- 400 a year, for a spring counterbalance inside a robot arm. The beam hangs on two pivot pins and carries two tie rods.
- Datum: the middle of its underside, with z up.
- Tie rods: 20 mm thick, with M12 threads in their ends, at y = ±53. They end at z = 5.
- Pivot pins: 20 mm, along x at z = 24, one from each side, in bronze bushes 20 x 23 x 15. The bosses that hold them stand 59 mm apart.
- A screw with an 18 mm head is put in from above along the z axis, and later moves up and down there.
- Below, a spring seat may rest flat against the underside before the springs are tensioned.
- Load: 9.65 kN on each rod at most. The beam rocks by about 3°.

The rods pull 53 mm out from the pins, so the beam bends most in its middle: 9,650 × 53 = 511 N m. That is also where the screw hole and both bush bores weaken it. With a block 56 wide and 48 high, about 299,000 mm⁴ are left there, and the stress is 511,000 × 24 / 299,000 = 41 MPa. 7075-T6 carries that easily and keeps weight off the arm.

The block is milled, 136 mm long, with corners of 12 mm. Its width leaves 1.5 mm to each boss. The bush bores are 16 mm deep, which gives the bronze 9,650 / (20 × 15) = 32 MPa and still leaves 2 mm of metal to the middle hole. That hole is 20 mm, so the screw head passes with 1 mm all round.

Sockets 5 mm deep centre the rods, and 13.5 mm holes above them let M12 screws pull the rods home.

The part in CadQuery (millimetres):

```python
"""Spring beam."""

import cadquery as cq

CLEAR = {3: 3.4, 4: 4.5, 5: 5.5, 6: 6.6, 8: 9, 10: 11, 12: 13.5, 16: 17.5}
CAP_HEAD = {3: (5.5, 2.5), 4: (7, 3), 5: (8.5, 4), 6: (10, 5), 8: (13, 6), 10: (16, 8), 12: (18, 10), 16: (24, 14)}  # ISO 4762: head, key
LEAD = 0.5  # lead-in chamfer
SPRING_Y = 53
SPRING_SPOTS = [(0, SPRING_Y), (0, -SPRING_Y)]
ROD_SOCKET = 20.1
ROD_SUNK = 5
ROD_SCREW = 12
BEAM, BEAM_CORNER = (56, 136, 48), 12  # along x, y, z
BEAM_PIN = (20, 16)  # diameter, depth in the beam
BEAM_BUSH = (20, 23, 15)

beam = cq.Workplane("XY").box(*BEAM, centered=(True, True, False)).edges("|Z").fillet(BEAM_CORNER)

# rod sockets and their screw holes, from the underside
beam = (
    beam.faces("<Z").workplane(origin=(0, 0, 0))
    .pushPoints(SPRING_SPOTS)
    .cboreHole(CLEAR[ROD_SCREW], ROD_SOCKET, ROD_SUNK)
    .faces("<Z").edges(cq.selectors.RadiusNthSelector(0)).chamfer(LEAD)
)

# passage for the head of the tensioning screw
beam = beam.faces("<Z").workplane(origin=(0, 0, 0)).hole(CAP_HEAD[ROD_SCREW][0] + 2)

# bush bores in both sides
for side in ("<X", ">X"):
    beam = (
        beam.faces(side).workplane(origin=(0, 0, BEAM[2] / 2))
        .hole(BEAM_BUSH[1], BEAM_PIN[1])
        .faces(side).edges("%CIRCLE").chamfer(LEAD)
    )

result = beam
```
